A camera gimbal of 0.37 kg hangs under a quadcopter on four rubber dampers. This plate joins the dampers to the hull. One per aircraft, 500 a year.

Use the gimbal's yaw axis as datum. The hull has four bosses, 4 mm high, with M2.5 threads at 17 mm radius, straight ahead, behind and to both sides. The dampers sit on a 46 mm square with its sides fore-and-aft and across. Each buttons into a hole with a neck of 8 mm diameter and a groove 2 mm wide; its lip stands 1.6 mm above the plate. Four leads with their plugs come down through a 13 mm hole in the hull, centred 4 mm ahead of the axis, and must pass.

A hard landing loads the gimbal with three times its weight, 11 N. The plate is in the open: sun, dew, −10 to 45 °C.

Everything lies in one plane, so a flat plate will do. The dampers' groove sets 2 mm. Laser-cut 6061 needs no tool of its own, which suits 500 a year, and anodising protects it from dew.

The plug hole reaches 4 + 6.5 = 10.5 mm from the axis, so the central opening is 22 mm in diameter. That leaves 4.5 mm of metal to the 2.9 mm screw holes at 17 mm radius.

Four round ears of 7.5 mm radius surround the 8 mm damper holes. Between them the sides are hollowed to 25 mm from the axis, which saves weight and still leaves 6.5 mm outside each screw hole. In a hard landing one damper pulls with 2.7 N about 24 mm from the nearest screw. That is 65 N·mm on the 11 mm of width left beside the screw hole, or 9 MPa.

The part in OpenSCAD (millimetres):

```openscad
// Upper damper plate.

$fn = 96;

PLATE_T = 2;
M25_CLEAR = 2.9;
MOUNT_SCREW_R = 17;
DAMPER_PITCH = 46;
DAMPER_NECK = 8;
PLATE_EAR_R = 7.5;
PLATE_BAY_R = 30;
PLATE_HALF = 25;

function polar(radius, degrees, centre = [0, 0]) =
    centre + radius * [cos(degrees), sin(degrees)];

function arc(centre, radius, start, end, steps = 48) =
    [for (i = [0 : steps]) polar(radius, start + (end - start) * i / steps, centre)];

MOUNT_HOLES = [for (k = [0 : 3]) polar(MOUNT_SCREW_R, 90 * k)];
holes = MOUNT_HOLES;
hole_d = 22;

ears = [for (s = [[1, 1], [-1, 1], [-1, -1], [1, -1]]) s * DAMPER_PITCH / 2];
bays = [for (k = [1 : 4]) polar(PLATE_HALF + PLATE_BAY_R, 90 * k)];

// Direction from the first ear's centre to the point where its arc meets the straight flank
span = bays[0] - ears[0];
flank = atan2(span[1], span[0]) - acos((PLATE_EAR_R + PLATE_BAY_R) / norm(span));

// Round ears at the corners, joined by straight flanks to a hollow bay in each side
module outline() {
    polygon([
        for (k = [0 : 3])
            each concat(
                arc(ears[k], PLATE_EAR_R, 90 * k + 90 - flank, 90 * k + flank),
                arc(bays[k], -PLATE_BAY_R, 90 * k + flank, 90 * k + 180 - flank)
            )
    ]);
}

linear_extrude(PLATE_T)
    difference() {
        outline();
        for (p = ears)
            translate(p) circle(d = DAMPER_NECK);
        for (p = holes)
            translate(p) circle(d = M25_CLEAR);
        circle(d = hole_d);
    }
```
